This short member ties the outer side beam of a rail cart to the main beam over its wheels, and carries the conveyor's load inwards. The two beams run parallel with their facing sides 55 mm apart; both are 100 mm tall and level on top and underneath. The side beam is 50 × 100 × 4 mm tube. A conveyor rail stands on the deck above, its web 35 mm from the main beam's face. At worst one member takes a whole side's load, 10.9 kN. The cart works indoors, and 160 members are needed a year.

At 160 a year and 55 mm long, this piece should cost one saw setting and nothing more. It is cut square from the same 50 × 100 × 4 mm S235 tube as the side beam, so no other stock is bought for it.

Its 100 mm height matches both beams. Welds can run down its full sides, and its top lies flush under the deck.

Strength is ample. Taken as a cantilever from the main beam, the load gives 10.9 kN × 35 mm = 0.38 kN m. On a section modulus of about 27,500 mm³ that is 14 MPa. A flat plate on edge could carry this too, and would also hold the side beam against twisting, but the 50 mm wide tube is far stiffer sideways and stands by itself for welding.

The part in build123d (millimetres):

```python
"""Outrigger. Its length runs along z, from the main beam's face at z = 0; its height runs along y."""

from build123d import *

WIDTH = 1300
BEAM_H = 100
BEAM = (50, BEAM_H, 4, 6)  # hollow section: width, height, wall, corner
MAIN_BEAM = (150, BEAM_H, 5, 10)  # over the wheel boxes
WHEEL_Y = 470
CUT = Mode.SUBTRACT


def box_section(w, h, wall, corner):
    with BuildSketch() as section:
        RectangleRounded(w, h, corner)
        RectangleRounded(w - 2 * wall, h - 2 * wall, corner - wall, mode=CUT)
    return section.sketch


OUTRIGGER_L = WIDTH / 2 - BEAM[0] - WHEEL_Y - MAIN_BEAM[0] / 2
section = BEAM
length = OUTRIGGER_L

with BuildPart() as p:
    extrude(box_section(*section), length)

result = p.part
```
